Hot air, at first up to 300 °C, leaves a gas chromatograph's oven through a U-shaped sheet duct, and this part closes the duct's open top; 1,500 are needed a year. The duct is 72 mm wide over its sides and runs 265 mm from the oven's rear wall to the cabinet's rear panel; with y from that wall and heights from the duct's top edges, both sides have M3 threads at y 75 and 235, 7 mm down, an 8 mm flap shaft sticks out of one side at y 12, 12 mm down, and a motor hangs 15 mm above from y 10 to 72. The cover goes on from the rear once the flap inside has been screwed down from above, comes off again to reach it, and bears no load.

Because the flap is screwed down through the duct's open top, the cover is a separate piece held by four side screws. It is 1 mm galvanised steel, laser cut, with a flange folded down along each side. How the zinc lasts at the hot start of each cooling is still to be tested.

The flanges are 15 mm deep and fit over the duct's 72 mm width, with 3.4 mm holes for the M3 screws. They run only from y 60 to 250. A flange over the full length would reach 12.8 mm down and hit the flap shaft.

The flat top is 264.2 mm long, 0.3 mm short of the oven's wall and 0.5 mm short of the rear panel. It lies 1.2 mm above the duct's edges, because the bends have an inside radius of 1 mm and meet the edges' outer corners first. With the top only 0.2 mm above the edges, the cover would stop 0.8 mm too high, and the holes have only 0.2 mm of play round the screws. At 1.2 mm the bends clear the corners by 0.2 mm, which lets the screw holes line up before the sheet touches.

That height alone would leave slits 1.2 mm high along both sides before and behind the flanges, and let hot air out under the motor. So the fold runs on, only 7 mm deep, forward to y 3 and back to the top's rear end. There it reaches 4.8 mm below the duct's edges and clears the flap shaft, which begins over 7 mm down. The last 3 mm before the oven's wall are left free for the duct's weld, so a slit of that length stays open on each side. The top's upper face is 12.8 mm below the motor, which leaves room to slide the cover in from the rear.

The model, in FreeCAD:

```python
"""Duct cover, drawn where it sits in the product.

The oven's rear wall is at y = 230, the duct's top edges are at z = 223 and its middle is at x = -45.
"""

import math

import FreeCAD as App
import Part
from FreeCAD import Vector

X = Vector(1, 0, 0)
Z = Vector(0, 0, 1)
DEEP = 495
T = 1
BOARD = 25
CLEAR = {2: 2.4, 2.5: 2.9, 3: 3.4, 4: 4.5}
LINER_Y = (51, 204)
CASE_Y = (LINER_Y[0] - BOARD, LINER_Y[1] + BOARD)
MOTOR_WALL = CASE_Y[1] + T
VENT_X = 45
DUCT_X, DUCT_Z = (-VENT_X - 36, -VENT_X + 36), (159, 224)  # outside
DUCT_SCREWS = [(305, 216), (465, 216)]


def flange(corner, out, up, width, leg, t=T):
    """A right-angle bend of radius t and its leg. corner: the middle of the outer edge, as if it were sharp."""
    along = out.cross(up)
    start = corner - along * (width / 2)

    def at(a, b):
        return start + out * a + up * b

    def bend(r):
        d = r * math.sqrt(0.5)
        return Part.Arc(at(-2 * t, 2 * t - r), at(-2 * t + d, 2 * t - d), at(-2 * t + r, 2 * t)).toShape()

    section = Part.Wire([
        bend(2 * t),
        Part.makeLine(at(0, 2 * t), at(0, leg)),
        Part.makeLine(at(0, leg), at(-t, leg)),
        Part.makeLine(at(-t, leg), at(-t, 2 * t)),
        bend(t),
        Part.makeLine(at(-2 * t, t), at(-2 * t, 0)),
    ])
    return Part.Face(section).extrude(along * width)


(left, right), high = DUCT_X, DUCT_Z[1] + 1.2  # so high that the bends clear the duct's edges
front, back = MOTOR_WALL + 3, DEEP - 0.5  # ends of the fold
part = Part.makeBox(
    right - left - 2, DEEP - 0.5 - (MOTOR_WALL + 0.3), T,
    Vector(left + 1, MOTOR_WALL + 0.3, high - T),
)
for x, out in ((left - T, -X), (right + T, X)):
    part = part.fuse(flange(Vector(x, (front + back) / 2, high), out, -Z, back - front, 7))  # passes over the flap shaft
    part = part.fuse(Part.makeBox(T, 190, 8, Vector(min(x, x - T * out.x), 290, high - 15)))  # deeper, for the screws
    for y, z in DUCT_SCREWS:
        part = part.cut(Part.makeCylinder(CLEAR[3] / 2, T, Vector(x, y, z), -out))

result = part.removeSplitter()
Part.show(result)
```
